Under a reactor floor, two live heater terminals hang side by side. Design the earthed cover that keeps hands off them and takes the pull of their cables and hoses.

Datum: the floor's underside, midway between the terminals.
- Terminals at y = ±50. Live metal reaches 160 down and 25 sideways from each axis. Their earthed clamps stay within x = ±35 and y = ±99.
- Each cable leaves straight down below its terminal, through an M40 gland with 14 of thread and a locknut 9.5 high.
- Two water hoses leave at x = ±28, y = 0, through M16 glands with 10 of thread and nuts 5 high.
- The floor has four M8 threads at x = ±25, y = ±140.
- Flat plates, made to suit, will be welded over the two sides that face ±x.

The joints inside carry water and may drip. The cover must slide up from below over finished cables. Room air; 120 a year.

The cover is a channel with two ears, so I cut it from one 3 mm strip of 304 and bend it four times. Stainless stands drips without paint, and bare metal earths it through its screws.

The trough is 240 long inside, which clears the clamps by at least 21. It is 190 deep, so its floor lies 27 below the lowest live metal. A width of 90 leaves 10 beside the clamps.

Sheet of 3 plus a 9.5 locknut uses 12.5 of the M40 gland's 14 mm thread. The gland holes are 40.4 and 16.4, straight below the terminals and hoses. A 6 mm hole in the middle drains any leak, so water can't collect under live parts.

The ears reach y = ±154. Their holes are 10 for M8 screws, which gives 1 mm of shift each way to line up with the cables. The inside bend radius equals the sheet's thickness.

The part in FreeCAD (millimetres):

```python
"""Terminal guard."""

import math

import FreeCAD as App
import Part
from FreeCAD import Vector

TERMINAL_Y = 50
GUARD_L = 240
GUARD_W = 90
GUARD_H = 190
GUARD_T = 3
EAR_X = 25
EAR_Y = 140
EAR_EDGE = 14
GUARD_HOLE = 10
DRAIN_D = 6
GLAND_HOLE = 40.4
HOSE_GLAND_HOLE = 16.4
HOSE_X = 28


def polar(r, angle):
    return r * math.cos(math.radians(angle)), r * math.sin(math.radians(angle))


def circle(r, n, start=0):
    return [polar(r, start + 360 * k / n) for k in range(n)]


POLES = [(0, TERMINAL_Y), (0, -TERMINAL_Y)]
HOSES = circle(HOSE_X, 2)
EARS = [(x, y) for x in (EAR_X, -EAR_X) for y in (EAR_Y, -EAR_Y)]

inside, outside, end = GUARD_L / 2, GUARD_L / 2 + GUARD_T, EAR_Y + EAR_EDGE
profile = [
    (-end, 0), (-inside, 0), (-inside, GUARD_T - GUARD_H),
    (inside, GUARD_T - GUARD_H), (inside, 0), (end, 0),
    (end, -GUARD_T), (outside, -GUARD_T), (outside, -GUARD_H),
    (-outside, -GUARD_H), (-outside, -GUARD_T), (-end, -GUARD_T),
]
points = [Vector(-GUARD_W / 2, y, z) for y, z in profile]
guard = Part.Face(Part.makePolygon(points + points[:1])).extrude(Vector(GUARD_W, 0, 0))

# Bends: outer radius on the convex side, inner radius on the concave side
for radius, levels in ((2 * GUARD_T, (0, -GUARD_H)), (GUARD_T, (-GUARD_T, GUARD_T - GUARD_H))):
    bends = [
        e for e in guard.Edges
        if e.BoundBox.XLength > GUARD_W / 2
        and abs(e.CenterOfMass.y) < EAR_Y
        and any(abs(e.CenterOfMass.z - z) < 0.01 for z in levels)
    ]
    guard = guard.makeFillet(radius, bends)

holes = [
    Part.makeCylinder(d / 2, GUARD_H + 2, Vector(x, y, -GUARD_H - 1))
    for places, d in ((POLES, GLAND_HOLE), (HOSES, HOSE_GLAND_HOLE), (EARS, GUARD_HOLE), ([(0, 0)], DRAIN_D))
    for x, y in places
]
guard = guard.cut(holes)

result = guard
Part.show(result)
```
